Design the sheet for the stator stack of a six-pole, three-phase motor, 110 mm long. Datum: the axis, y up.

- Nine teeth, one of them at the top. Each carries 2.03 mWb at up to 150 Hz when loaded, and a coil of 72 turns of 1.14 mm wire.
- The coils are wound in place by a 2.4 mm needle that enters from the bore.
- Slot liners, 0.5 mm thick, go in before winding and lap the backs of the tooth shoes as far as the slot mouth.
- Rotor: 58.6 mm over its tape, with 0.5 mm of air all round.
- Housing: aluminium, bored to 120.0 mm and put on hot at 180 °C. It must grip the stack at 120 °C.
- A 3 mm pin in the housing reaches in to 58.5 mm above the axis and slides along the whole stack.
- End insulators have a 2.8 mm peg, 54.5 mm out on each tooth's centre line.
- 2.64 million sheets a year.

M400-50A in 0.5 mm keeps iron loss moderate at 150 Hz, and 220 sheets make the 110 mm. At this number a progressive die is the only sensible tool.

A parallel tooth 12.5 mm wide carries 2.03 mWb at about 1.55 T. The slots end at 52 mm radius, which leaves some 8 mm of yoke. With three teeth to a pole pair, the yoke's flux peaks at 0.58 of a tooth's, which makes about 1.4 T. The slot mouths are 3.2 mm, so the 2.4 mm needle passes the steel with 0.4 mm a side. Just behind the mouth the liners' ends stand 0.22 mm into its way on each side, which leaves 0.18 mm. The bore is 59.6 mm.

The outside is 120.2 mm. In a housing at 180 °C it drops in with about 0.25 mm of play, and at 120 °C some 0.06 mm of grip is left. A notch 4 mm wide with its floor at 58 mm runs over the housing's pin. It lies behind a tooth, as do the 3 mm peg holes, where the yoke has most steel. Slot corners are rounded to 0.5 mm.

The part in build123d (millimetres):

```python
"""Stator lamination."""

import math
from build123d import *

STATOR_GRIP = 0.2  # added to the stack, a shrink fit: the housing goes on at 180 C with 0.25 of play, and at 120 C still grips by 0.06 (700 N m)
SHEET = 0.5
STATOR_D, STATOR_BORE, TEETH = 120, 59.6, 9
TOOTH_W, TOOTH_FROM, TOOTH_TO, SHOE_AT, SLOT_BOTTOM, SLOT_MOUTH, SLOT_CORNER = 12.5, 32.5, 51.5, 31, 52, 3.2, 0.5
PEG_D = 3
PEG_AT = 54.5
KEY_NOTCH_W, KEY_NOTCH_AT = 4, 58  # runs over the housing's pin as the stack drops in
TOOTH_ANGLES = [90 + k * 360 / TEETH for k in range(TEETH)]
SLOT_ANGLES = [angle + 180 / TEETH for angle in TOOTH_ANGLES]


def polar(radius, angle):
    return radius * math.cos(math.radians(angle)), radius * math.sin(math.radians(angle))


def turned(point, angle):
    (x, y), (c, s) = point, polar(1, angle)
    return x * c - y * s, x * s + y * c


def slot_outline():
    """The corners of the slot that lies along +x, from one side of its mouth round to the other."""
    flank = [turned((u, TOOTH_W / 2), -180 / TEETH) for u in (TOOTH_FROM, TOOTH_TO)]
    side = [(STATOR_BORE / 2 - 1, -SLOT_MOUTH / 2), (SHOE_AT, -SLOT_MOUTH / 2), *flank]
    return [*side, (SLOT_BOTTOM, 0), *[(x, -y) for x, y in side[::-1]]]


with BuildPart() as sheet:
    with BuildSketch(mode=Mode.PRIVATE) as slot:
        Polygon(*slot_outline(), align=None)
        fillet([v for v in slot.vertices() if v.X > STATOR_BORE / 2 and abs(v.Y) > 0.1], SLOT_CORNER)
    with BuildSketch():
        Circle((STATOR_D + STATOR_GRIP) / 2)
        Circle(STATOR_BORE / 2, mode=Mode.SUBTRACT)
        with PolarLocations(0, TEETH, SLOT_ANGLES[0]):
            add(slot.sketch, mode=Mode.SUBTRACT)
        with PolarLocations(PEG_AT, TEETH, TOOTH_ANGLES[0]):
            Circle(PEG_D / 2, mode=Mode.SUBTRACT)
        with Locations((0, KEY_NOTCH_AT)):
            Rectangle(KEY_NOTCH_W, KEY_NOTCH_W, align=(Align.CENTER, Align.MIN), mode=Mode.SUBTRACT)
    extrude(amount=SHEET)

result = sheet.part
```
